A square steel tube with a 5 mm wall is both a slide and a vacuum tank. At six places it needs a thread for an M8 x 10 screw whose head acts as a stop for parts that slide along the tube by hand. Those parts have as little as 0.5 mm of room around the tube, and some must pass over these places before the screws go in. The tank must stay airtight at -80 kPa, with the screws in or out. Inside the tube, 70 mm is free. The yearly need is 600.

A thread tapped straight through the wall would leak, and 5 mm is short for M8. I use a slug of 20 mm round S235, sawn 20 mm long and set in a hole in the wall, flush with the outside. A weld round its edge seals it. Its outer end can be dressed level, so sliding parts pass over it, and the other 15 mm stands inside the tube where there is plenty of room.

The M8 thread is blind: 12 mm deep and drilled to 14 mm, which leaves 6 mm of solid steel at the bottom, or 4 mm under the drill's point. The vacuum therefore never depends on the screw or a sealant. With 6 mm of wall round the thread, there is enough metal for the weld to stay clear of it. The hole is tapped after welding, so heat cannot distort the thread.

CAD program (build123d, mm):

```python
"""Stop boss. Welded flush into the tube's wall, with its outer end at z = 0 and z into the tube. Its thread is blind, so the tank stays tight"""

from build123d import *

M8 = (8, 1.25, 6.8)
BOSS_D = 20
BOSS_L = 20
Z = Vector(0, 0, 1)
UP = (Align.CENTER, Align.CENTER, Align.MIN)


def rod(at, along, d, length, mode=Mode.ADD):
    with Locations(Plane(at, z_dir=along)):
        Cylinder(d / 2, length, align=UP, mode=mode)


def bore(at, along, d, depth):
    rod(at, along, d, depth, Mode.SUBTRACT)


def tapped(at, along, thread, depth, drilled):
    """A tapped hole that goes on at the tap drill's size."""
    bore(at, along, thread[0], depth)
    bore(at, along, thread[2], drilled)


BOSS_TAP = (12, 14)

with BuildPart() as boss:
    rod((0, 0, 0), Z, BOSS_D, BOSS_L)
    tapped((0, 0, 0), Z, M8, *BOSS_TAP)

result = boss.part
```
